A monitor stands on a truck's deck in a flat, arched housing. This part is the housing's outer rim, between its front and back plates.

Heights are from the deck.
- The plates are 71 mm apart and share one outline: 780 mm wide, upright sides, 65 mm corner radii, and a crown of 1,800 mm radius that peaks at 628 mm.
- The front plate is welded to the rim; the back plate comes off.
- Each side carries an amber lamp of 110 g at 385 mm, on two M4 screws 70 mm apart one above the other, with its lead between them.
- The right side carries two antennas at 480 mm, 40 mm apart, on M10 threads 9 mm long that also need a nut.
- The rim is seen from all sides, and its colour must match the plates.
- 300 a year, indoors.

The rim shows from every side, so I make it in one piece without joints. It is a strip of 2 mm DC01, about 1.93 m long and 71 mm wide, laser cut with all its holes and then rolled to the outline. It is open at the bottom, where it meets the deck. DC01 forms easily and has a smooth skin for powder coating, which it gets together with the front plate.

Lamps and antennas weigh little, so 2 mm is enough once the front plate is welded to its edge. It also leaves 7 mm of the antennas' 9 mm thread for the nut.

Each side has two 4.5 mm holes for the lamp's screws and a 10 mm hole for its lead. The right side has two 10.5 mm holes for the antennas. They are cut in the flat, since drilling a rolled strip would need a jig.

The model, in OpenSCAD:

```openscad
// Housing band. z counts from the ground, 1,000 mm below the deck; y from the middle of the band's depth.

$fn = 96;

DECK_Z = 1000;
HOUSING_HALF = 390;
HOUSING_DEPTH = 75;
HOUSING_T = 2;
HOUSING_EAVES = 1595;
HOUSING_RIDGE = 1640;
HOUSING_CORNER_R = 65;
HOUSING_CROWN_R = 1800;
BEACON_Z = 1385;
BEACON_PITCH = 70;
ANTENNA_Z = 1480;
ANTENNA_PITCH = 40;
SIDES = [-1, 1];
CLEAR_M4 = 4.5;  // ISO 273, medium
BAND_DEPTH = HOUSING_DEPTH - 2 * HOUSING_T;

ARC_STEPS = 48;
eps = 0.01;

// The roof's slope, and the centres of the arcs that blend it
SLOPE = atan((HOUSING_RIDGE - HOUSING_EAVES) / HOUSING_HALF);
CROWN_Z = HOUSING_RIDGE - HOUSING_CROWN_R / cos(SLOPE);
CORNER_X = HOUSING_HALF - HOUSING_CORNER_R;
CORNER_Z = HOUSING_RIDGE - CORNER_X * tan(SLOPE) - HOUSING_CORNER_R / cos(SLOPE);

function arc(centre, r, from, to) =
    [for (k = [0:ARC_STEPS])
        let (a = from + (to - from) * k / ARC_STEPS)
        centre + r * [cos(a), sin(a)]];

// The area under the housing's line, moved inward by inset; the arcs keep their centres.
module housing_outline(inset = 0, bottom = DECK_Z) {
    half = HOUSING_HALF - inset;
    corner_r = HOUSING_CORNER_R - inset;
    polygon(concat(
        [[-half, bottom], [half, bottom]],
        arc([CORNER_X, CORNER_Z], corner_r, 0, 90 - SLOPE),
        arc([0, CROWN_Z], HOUSING_CROWN_R - inset, 90 - SLOPE, 90 + SLOPE),
        arc([-CORNER_X, CORNER_Z], corner_r, 90 + SLOPE, 180)
    ));
}

// Holes through the side wall that starts at x, at spots (y, z).
module side_holes(d, x, spots) {
    translate([x - eps, 0, 0])
        rotate([90, 0, 90])
            for (spot = spots)
                translate(spot)
                    cylinder(d = d, h = HOUSING_T + 2 * eps);
}

module band() {
    difference() {
        rotate([90, 0, 0])
            linear_extrude(BAND_DEPTH, center = true)
                difference() {
                    housing_outline();
                    housing_outline(HOUSING_T, DECK_Z - eps);
                }
        for (x = [-HOUSING_HALF, HOUSING_HALF - HOUSING_T]) {
            side_holes(CLEAR_M4, x, [for (k = SIDES) [0, BEACON_Z + k * BEACON_PITCH / 2]]);
            side_holes(10, x, [[0, BEACON_Z]]);
        }
        side_holes(10.5, HOUSING_HALF - HOUSING_T, [for (k = SIDES) [k * ANTENNA_PITCH / 2, ANTENNA_Z]]);
    }
}

band();
```
